- The outboard half of a joint between a drone's leg and its skid. The halves part in the plane of both tube axes.
- Datum: where the axes cross, at right angles. Skid: 10 mm carbon tube, running through. Leg: 16 mm carbon tube with a 1 mm wall, its end 12 mm up from the datum.
- Neither tube may be drilled, and both must be held against turning and sliding.
- The inboard half has 2.7 mm holes 13.4 mm either side of the leg's axis, 28.5 mm up, and an M2.5 thread on that axis, 8.7 mm up.
- A hard landing brings 86 N up from the skid, 21.5° off the leg's axis.
- Wet grass, grit and knocks. 1,000 a year.

Both tubes have to be squeezed, so the halves must never meet: each stops 0.3 mm short of the parting plane. Two ears take bolts beside the leg. A third screw on the leg's axis, between leg and skid, closes the skid's seat.

The half is moulded in glass-filled nylon, with walls of about 2 mm. It reaches 34 mm up the leg and 20 mm along the skid each way. A shoulder carries the end of the leg, so a landing's 80 N along the tube doesn't depend on friction.

Between the two seats the tee is hollow, which keeps the wall even. A 5.2 mm post round the middle screw crosses that hollow, but it too stops 0.3 mm short of the parting plane. So the wall carries the screw's load to the seats, and can bend inward until the two halves' posts have closed the 0.6 mm between them. From there the posts take the load, and more torque hardly tightens the skid's seat. The screw's head sits in a 5 mm spot face on a boss. It leaves only 0.8 mm of wall to the leg's seat, the part's thinnest spot.

The part in FreeCAD (millimetres):

```python
"""Tee half. The outboard half, which takes the screws' heads."""

import math

import FreeCAD as App
import Part
from FreeCAD import Vector

SIDES = (-1, 1)
M25_CLEAR = 2.7
TUBE_WALL = 1
DRAFT = 0.6
LEG_D = 16
SKID_D = 10
TEE_H, TEE_SEAT_Z, TEE_HALF_L, TEE_WALL, TEE_GAP, TEE_END_DRAFT, TEE_BLEND_R = 34, 12, 20, 2, 0.6, 0.3, 1.5
EAR_X, EAR_Z, EAR_D, EAR_H, EAR_ROOT_R = 13.4, 28.5, 8, 4.3, 0.5
CROSS_SCREW_Z, BOSS_D, BOSS_H, SPOT_FACE_D, POST_D = 8.7, 6.2, 8.2, 5, 5.2

SLOPE = math.tan(math.radians(2 * DRAFT))


def revolved(points, axis):
    points = [Vector(x, y, 0) for x, y in points]
    return Part.Face(Part.makePolygon(points + points[:1])).revolve(Vector(0, 0, 0), axis, 360)


def slot(r, z):
    """The outline of both ears at height z, with ends of radius r."""
    a, b = Vector(-EAR_X, EAR_Z - r, z), Vector(EAR_X, EAR_Z - r, z)
    c, d = Vector(EAR_X, EAR_Z + r, z), Vector(-EAR_X, EAR_Z + r, z)
    return Part.Wire([
        Part.LineSegment(a, b).toShape(),
        Part.Arc(b, Vector(EAR_X + r, EAR_Z, z), c).toShape(),
        Part.LineSegment(c, d).toShape(),
        Part.Arc(d, Vector(-EAR_X - r, EAR_Z, z), a).toShape(),
    ])


def tee_room():
    """The seats of leg and skid in a tee, and the hollow between them. The skid runs along x, the leg up y."""
    leg, skid = LEG_D / 2, SKID_D / 2
    room = revolved([(0, 0), (skid - TUBE_WALL, 0), (leg - TUBE_WALL, TEE_SEAT_Z - TEE_END_DRAFT), (leg, TEE_SEAT_Z), (leg, 2 * TEE_H), (0, 2 * TEE_H)], Vector(0, 1, 0))
    # leaves a post round the cross screw, which limits how far the wall can bend inward
    room = room.cut(Part.makeCone(POST_D / 2, POST_D / 2 + leg * SLOPE, leg, Vector(0, CROSS_SCREW_Z, 0)))
    seat = Part.makeCylinder(skid, 4 * TEE_HALF_L, Vector(-2 * TEE_HALF_L, 0, 0), Vector(1, 0, 0))
    return room.fuse(seat).removeSplitter()


def ear_screws():
    return [(s * EAR_X, EAR_Z) for s in SIDES]


cross_hole_d = M25_CLEAR

leg, skid, parting = LEG_D / 2 + TEE_WALL, SKID_D / 2 + TEE_WALL, TEE_GAP / 2

tee = revolved([(0, 0), (skid - TUBE_WALL, 0), (leg, TEE_SEAT_Z), (leg, TEE_H), (0, TEE_H + 2 * TEE_END_DRAFT)], Vector(0, 1, 0))
tee = tee.fuse(revolved([(-TEE_HALF_L, 0), (TEE_HALF_L, 0), (TEE_HALF_L - 2 * TEE_END_DRAFT, skid), (2 * TEE_END_DRAFT - TEE_HALF_L, skid)], Vector(1, 0, 0))).removeSplitter()
tee = tee.common(Part.makeBox(4 * TEE_HALF_L, 4 * TEE_HALF_L, TEE_HALF_L, Vector(-2 * TEE_HALF_L, -2 * TEE_HALF_L, parting)))

# blend between leg and skid
tee = tee.makeFillet(TEE_BLEND_R, [e for e in tee.Edges if isinstance(e.Curve, Part.BSplineCurve)])

# ears, with a fillet where they meet the leg
ear_h = EAR_H - parting
ears = Part.makeLoft([slot(EAR_D / 2, parting), slot(EAR_D / 2 - ear_h * SLOPE, EAR_H)], True, True)
tee = tee.fuse(ears).removeSplitter()
roots = [
    e for e in tee.Edges
    if e.CenterOfMass.z > TEE_GAP
    and all(abs(math.hypot(v.X, v.Z) - leg) < 1e-3 and abs(v.Y - EAR_Z) < EAR_D / 2 + 1e-3 for v in e.Vertexes)
]
tee = tee.makeFillet(EAR_ROOT_R, roots)

# boss and spot face of the cross screw
boss_h = BOSS_H - parting
tee = tee.fuse(Part.makeCone(BOSS_D / 2, BOSS_D / 2 - boss_h * SLOPE, boss_h, Vector(0, CROSS_SCREW_Z, parting))).removeSplitter()
tee = tee.cut(Part.makeCone(SPOT_FACE_D / 2, SPOT_FACE_D / 2 + TEE_WALL * SLOPE, TEE_WALL, Vector(0, CROSS_SCREW_Z, BOSS_H)))

tee = tee.cut(tee_room())
for x, y in ear_screws():
    tee = tee.cut(Part.makeCylinder(M25_CLEAR / 2, TEE_H, Vector(x, y, 0)))
tee = tee.cut(Part.makeCylinder(cross_hole_d / 2, TEE_H, Vector(0, CROSS_SCREW_Z, 0)))

result = tee.removeSplitter()
Part.show(result)
```
